A pool cleaner of 6.3 kg is lifted out full of water by this grip, which bridges a hand recess in the front of its shell; allow 300 N upward. The datum is the top of two flat shelves, midway between their 4.6 mm holes, which lie 89 mm to each side; the shelves are 2.5 mm thick, begin 81 mm from the middle and 9 mm forward of the holes, and can be reached from below. The recess's floor lies 24 to 32 mm lower, its side walls 102 to 107 mm out. The grip's top continues the shell's skin: in the middle through 9 mm up, 27 mm forward and 30 mm up, 6 mm back; at the ends the first lies 18 mm further back and 2 mm lower, the second 12 mm and 6 mm. Behind it a cover's edge runs from 7 mm back in the middle to 20 mm back at the ends. Sun and chlorinated water; 60,000 a year.

The grip is seen and stands in the sun, so it is injection moulded in ASA. A solid bar of this section would sink and cool slowly. I make it a shell with a 3.5 mm top wall, open below, stiffened by six cross ribs and a spine.

The underside arches 9 mm above the shelves in the middle, which leaves some 35 mm for the fingers. Left sharp, the edges they pull on, the front one a wedge of some 50°, would dig into them under a full load. So the lower edges of the front and rear walls are rounded by 1 mm. The ribs and spine end at least 2 mm above these, so that the walls take most of the pull, and their own lower edges are rounded by 0.5 mm. Two bosses stand on the shelves, and the rest clears the recess by 0.4 mm, so the bosses alone set its height. Each takes a 4.2 mm thread-forming screw from below, out of sight. At 300 N each screw, 16 mm long, carries 150 N over some 10 mm of full thread behind its point, about 1.1 MPa in shear, which is little for ASA.

Under water the hollow would trap air, so two small slots through the top let some of it out.

The part in FreeCAD (millimetres):

```python
"""Handle: x to the right, y to the rear, z up; the datum on the shelves lies at (0, 6, 178)."""

import FreeCAD as App
import Part
from FreeCAD import Vector
from math import dist, exp, hypot, radians, tan

WALL = 2.5
DRAFT = 0.6
SIDES = (-1, 1)
PILOT = 3.4
BOSS = 8.6
CREASE_X = 105
CROWN = [(-64, 108, 4, 0, 0), (-48, 140, 12, -2, 0), (-35, 167, 17, -1, 0), (-21, 187, 18, -2, 0), (-5, 200, 14, -5, 0), (12, 208.5, 12, -6, 0), (32, 215, 8, -6, 0),
         (56, 221, 4, -4, 0), (87, 228, 0, -4, 0), (130, 234.5, 0, -3, 1), (180, 237, 0, -3, 4.5), (230, 235, 0, -3, 4.5), (270, 229, 0, -4, 1), (310, 220, 0, -5, 0)]
SCOOP = [(-45.5, 85, 9, 0, 0), (-44, 103, 9, 0, 0), (-40.5, 120, 9, 0, 0), (-35.5, 135, 9, 0, 0), (-27, 144, 7, 1, 0), (-12, 148, 0, 4, 0), (5, 151, -8, 6, 0), (18, 158, -14, 6, 0),
         (28, 172, -17, 4, 0), (37, 188, -19, 2, 0), (46, 205, -19, 0, 0), (54, 222, -19, 0, 0), (65, 246, -19, 0, 0)]
RECESS = [(0, 103), (33, 103.6), (58, 106), (76, 112.5), (87, 124), (93.5, 143), (99.5, 167), (104.5, 190), (107.5, 215), (110, 250)]  # half of its outline from the front
SHELF_X, SHELF_Y, SHELF_Z = 81, -3, 178
HANDLE_BACK = [(0, 12), (40, 12.6), (70, 15.5), (90, 20.5), (110, 29)]  # half of its rear edge in plan
HANDLE_UNDER = [(0, 187), (35, 186.4), (62, 184.5), (80, 180.5), (91, 173.5), (102, 162)]  # half of its lower edge from the front
HANDLE_SCREWS, HANDLE_WALL, HANDLE_GAP = [(s * 89, 6) for s in SIDES], 3.5, 0.4
EDGE_R, RIB_R = 1, 0.5  # the lower edges of the walls, which the fingers pull on, and of the ribs


def cone(d, z0, z1, at=(0, 0)):
    """A round boss or core, d across at z0, that narrows toward z1."""
    h = abs(z1 - z0)
    return Part.makeCone(d / 2, d / 2 - h * tan(radians(DRAFT)), h, Vector(*at, z0), Vector(0, 0, 1 if z1 > z0 else -1))


def pilot(d, mouth, end, at=(0, 0)):
    """A cored hole for a thread-forming screw."""
    return cone(d + 0.15, mouth, end, at)


def rectangle(w, l, z, at, r=0):
    """A level rectangular wire about a centre, with corners of radius r."""
    x, y = at
    corners = [(1, 1), (-1, 1), (-1, -1), (1, -1)]
    if not r:
        points = [Vector(x + i * w / 2, y + j * l / 2, z) for i, j in corners]
        return Part.makePolygon(points + points[:1])
    arcs = [Part.makeCircle(r, Vector(x + i * (w / 2 - r), y + j * (l / 2 - r), z), Vector(0, 0, 1), 90 * k, 90 * k + 90)
            for k, (i, j) in enumerate(corners)]
    edges = []
    for arc, following in zip(arcs, arcs[1:] + arcs[:1]):
        edges += [arc, Part.makeLine(arc.valueAt(arc.LastParameter), following.valueAt(following.FirstParameter))]
    return Part.Wire(edges)


def pad(w, l, z0, z1, at=(0, 0), r=0, draft=DRAFT):
    """A rectangular pad, rib or core, w by l at z0, that narrows toward z1."""
    grow = -abs(z1 - z0) * tan(radians(draft))
    end = rectangle(w + 2 * grow, l + 2 * grow, z1, at, r + grow if r else 0)
    return Part.makeLoft([rectangle(w, l, z0, at, r), end], True, True)


def round_rib(w, l, z0, z1):
    """A rib along y, w thick at z0, that narrows toward its rounded lower edges at z1."""
    half = w / 2 - (z0 - z1) * tan(radians(DRAFT))
    points = [Vector(x, -l / 2, z) for x, z in ((-w / 2, z0), (-half, z1), (half, z1), (w / 2, z0), (-w / 2, z0))]
    rib = Part.Face(Part.makePolygon(points)).extrude(Vector(0, l, 0))
    lower = [e for e in rib.Edges if abs(e.CenterOfMass.z - z1) < 1e-4 and abs(e.CenterOfMass.y) < 1e-4]
    return rib.makeFillet(RIB_R, lower)


def block(x0, x1, y0, y1, z0, z1):
    return Part.makeBox(x1 - x0, y1 - y0, z1 - z0, Vector(x0, y0, z0))


def both_halves(half):
    return [(-x, v) for x, v in half[:0:-1]] + list(half)


def spline_wire(points, corners=(), **options):
    """A spline through the points, closed by straight lines over the corners."""
    curve = Part.BSplineCurve()
    curve.interpolate(Points=points, **options)
    return Part.Wire([curve.toShape(), *Part.makePolygon([points[-1], *corners, points[0]]).Edges])


def set_in(grid, inset, along):
    """Moves a grid of points square to their surface by inset, each within its own row's plane."""
    out = []
    for i, row in enumerate(grid):
        before, after, n = grid[max(i - 1, 0)], grid[min(i + 1, len(grid) - 1)], len(row)
        out.append([])
        for j, point in enumerate(row):
            run = row[min(j + 1, n - 1)] - row[max(j - 1, 0)]
            inward = along.cross(run).normalize()
            step = after[j] - before[j]
            out[-1].append(point + inward * (inset * hypot(1, step.dot(inward) / step.dot(along))))
    return out


def crowned(line, power, half, inset):
    """All behind and under a centre line that shifts toward both sides."""
    xs = [half * k / 6 for k in range(-6, 7)]
    grid = [[Vector(x, y + dy * abs(x / CREASE_X) ** power, z + dz * abs(x / CREASE_X) ** power + hump * exp(-(x / 36) ** 2)) for y, z, dy, dz, hump in line] for x in xs]
    steps = [0.0]
    for a, b in zip(line, line[1:]):
        steps.append(steps[-1] + dist(a[:2], b[:2]))
    wires = []
    for x, row in zip(xs, set_in(grid, inset, Vector(-1, 0, 0))):
        corners = [Vector(x, 340, row[-1].z), Vector(x, 340, 60), Vector(x, row[0].y, 60)]
        wires.append(spline_wire(row, corners, Parameters=steps))
    return Part.makeLoft(wires, True, False, False, 8)


def crown(inset=0):
    return crowned(CROWN, 2, 174, inset)


def scoop(inset=0):
    return crowned(SCOOP, 4, 114, inset)


def recess(inset=0):
    """The hand recess, with a shelf for the handle at each end."""
    outline = set_in([[Vector(x, y, z) for x, z in both_halves(RECESS)] for y in (-80, 80)], inset, Vector(0, 1, 0))[0]
    shape = Part.Face(spline_wire(outline)).extrude(Vector(0, 160, 0))
    shape = shape.cut(scoop(inset))
    for s in SIDES:
        shape = shape.cut(pad(60 - 2 * inset, 70 - 2 * inset, SHELF_Z - inset, 130, (s * (SHELF_X + 30), SHELF_Y + 35), r=7 - inset, draft=-3))
    return shape


def behind_handle(shift, z0=140, draft=0):
    """All behind the handle's rear edge in plan."""
    edge = [Vector(x, y + shift, z0) for x, y in both_halves(HANDLE_BACK)]
    wire = spline_wire(edge, [Vector(edge[-1].x, 130, z0), Vector(edge[0].x, 130, z0)])
    return Part.Face(wire).extrude(Vector(0, 120 * tan(radians(draft)), 120))


def under_handle():
    edge = [Vector(x, -60, z) for x, z in both_halves(HANDLE_UNDER)]
    wire = spline_wire(edge, [Vector(115, -60, 130), Vector(-115, -60, 130)])
    return Part.Face(wire).extrude(Vector(0, 110, 0))


handle = crown().common(block(-107, 107, -50, 25, 164, 230))
handle = handle.cut(behind_handle(-0.6, 160, 1))

hollow = crown(HANDLE_WALL).common(block(-111, 111, -52, 42, 150, 230))
hollow = hollow.cut(behind_handle(0.3 - HANDLE_WALL, 145, -DRAFT))
for x in (-66, -44, -11, 11, 44, 66):
    hollow = hollow.cut(round_rib(1.9, 90, 212, 189).translated(Vector(x, 0, 0)))
spine = round_rib(2.8, 132, 212, 190).rotated(Vector(0, 0, 0), Vector(0, 0, 1), 90)
hollow = hollow.cut(spine.translated(Vector(0, 2, 0)))  # a spine between the ribs

handle = handle.cut(hollow).cut(under_handle())
lower = [e for e in handle.Edges if e.Length > 80 and e.CenterOfMass.z < 190]
handle = handle.makeFillet(EDGE_R, lower)  # both lower edges of the front and rear walls
handle = handle.common(recess(-HANDLE_GAP))

bosses = []
for at in HANDLE_SCREWS:
    bosses += [cone(BOSS + 0.5, 206, SHELF_Z, at), pad(2.6, 26, 206, SHELF_Z, at), pad(16, 2.6, 206, SHELF_Z, at)]
bosses = bosses[0].multiFuse(bosses[1:]).removeSplitter()
bosses = bosses.common(crown(WALL / 2)).cut(behind_handle(-1.5))
handle = handle.fuse(bosses).removeSplitter()

for at in HANDLE_SCREWS:
    handle = handle.cut(pilot(PILOT, SHELF_Z, SHELF_Z + 15, at))
for s in SIDES:  # vents
    handle = handle.cut(pad(5, 3, 200, 215, (s * 24, 7), r=1.2, draft=-1))

result = handle
Part.show(result)
```
